One cross-piece serves three places in a cupboard's two framed doors, so we need 360 a year. It joins the door's uprights and holds one end of a loose panel.

Datums: the rail's middle and the door's outer edge. The uprights are 22 thick with inner edges 480 apart. Each has a groove 8.2 wide and 12 deep down its whole inner edge, midway in the thickness and open at the door's end. In line with it is a round-ended mortise 46.2 long and 46 deep, centred 45 from the door's outer edge. A 5.9 hole crosses the mortise at the middle of its length, 18 from the upright's inner edge. The panel is 7.7 thick, shows from 80 inward, and may reach 12 past that line.

A door weighs up to 45 N and hangs from one upright. Two rails share that, with 5.4 N m at each joint.

The rail is planed pine, 80 wide and 22 thick, 480 between its shoulders. Its inner edge has a groove 8.2 wide and 12 deep for the panel, in line with the uprights' grooves.

Each tenon is 8 thick, about a third of the stock, 46 wide and 44 long, so it stops 2 mm short of the mortise's floor. Under 5.4 N m the glue on its two cheeks sees less than 0.2 MPa. Its edges are rounded to fill the mortise's round ends, and a 5.9 cross hole takes a peg.

The uprights' grooves would show as holes at the door's ends. A haunch 22 wide and 11.8 long, outside the tenon, fills them. Where it meets the tenon, a relief of 3.2 mm radius lets the cutter finish the corner.

The router cuts from the front, then the rail is turned over to finish the tenons. The same piece works at the top or the bottom of a door.

The model, in OpenSCAD:

```openscad
// Door rail. Its outer edge lies on y = 0.

$fn = 96;

WIDTH = 875;
FIT = 0.2;
RELIEF = 3.2;  // the cutter's radius, left in an inside corner or run out past it
FRAME = 22;
STILE = 115;
TENON = 8;
TENON_IN = 44;
RUN_OUT = 5;  // a tenon's edges are rounded to fill the mortise; the rounds run out on this radius
GAP = 2.5;
DOOR_STILE = 80;
DOOR_RAIL = 80;
GROOVE = 12;
DOOR_TENON_W = 46;  // a haunch fills the groove beyond
PEG_HOLE = 5.9;
PEG_IN = 18;
OPENING = WIDTH - 2 * STILE;
SLOT = TENON + FIT;
HAUNCH = GROOVE - FIT;
DOOR_W = OPENING - 2 * GAP;
DOOR_RAIL_L = DOOR_W - 2 * DOOR_STILE;

wide = DOOR_RAIL;

tenon_w = DOOR_TENON_W;
tenon_at = wide - GROOVE - tenon_w / 2;  // the tenon's middle from the rail's outer edge
haunch = tenon_at - tenon_w / 2;

eps = 0.1;

// What surrounds a tenon's rounded edge; x runs from the run-out's axis towards the tenon.
module corners() {
    difference() {
        translate([0, -TENON / 2 - eps])
            square([RUN_OUT, TENON + 2 * eps]);
        translate([RUN_OUT, 0])
            circle(r = TENON / 2);
    }
}

// What is taken off the edges of a rail's two tenons, from start outward; they lie on the x axis.
module tenon_rounds(start, wide) {
    outer = (wide - TENON) / 2 + RUN_OUT;
    for (mx = [0, 1], my = [0, 1])
        mirror([mx, 0, 0])
            mirror([0, my, 0])
                translate([start, -outer, 0]) {
                    rotate_extrude()
                        corners();
                    rotate([90, 0, 90])
                        linear_extrude(TENON_IN)
                            corners();
                }
}

module groove() {
    translate([-DOOR_RAIL_L / 2 - eps, wide - GROOVE, (FRAME - SLOT) / 2])
        cube([DOOR_RAIL_L + 2 * eps, GROOVE + eps, SLOT]);
}

// Both tenons and their haunches, in one piece through the rail.
module tenons() {
    translate([0, 0, (FRAME - TENON) / 2])
        linear_extrude(TENON)
            difference() {
                union() {
                    translate([0, tenon_at])
                        square([DOOR_RAIL_L + 2 * TENON_IN, tenon_w], center = true);
                    translate([0, haunch / 2])
                        square([DOOR_RAIL_L + 2 * HAUNCH, haunch], center = true);
                }
                for (side = [-1, 1]) {
                    // reliefs
                    translate([side * (DOOR_RAIL_L / 2 + HAUNCH), haunch - RELIEF])
                        circle(r = RELIEF);
                    // peg holes
                    translate([side * (DOOR_RAIL_L / 2 + PEG_IN), tenon_at])
                        circle(d = PEG_HOLE);
                }
            }
}

union() {
    difference() {
        translate([-DOOR_RAIL_L / 2, 0, 0])
            cube([DOOR_RAIL_L, wide, FRAME]);
        groove();
    }
    difference() {
        tenons();
        translate([0, tenon_at, FRAME / 2])
            tenon_rounds(DOOR_RAIL_L / 2 + HAUNCH, tenon_w);
    }
}
```
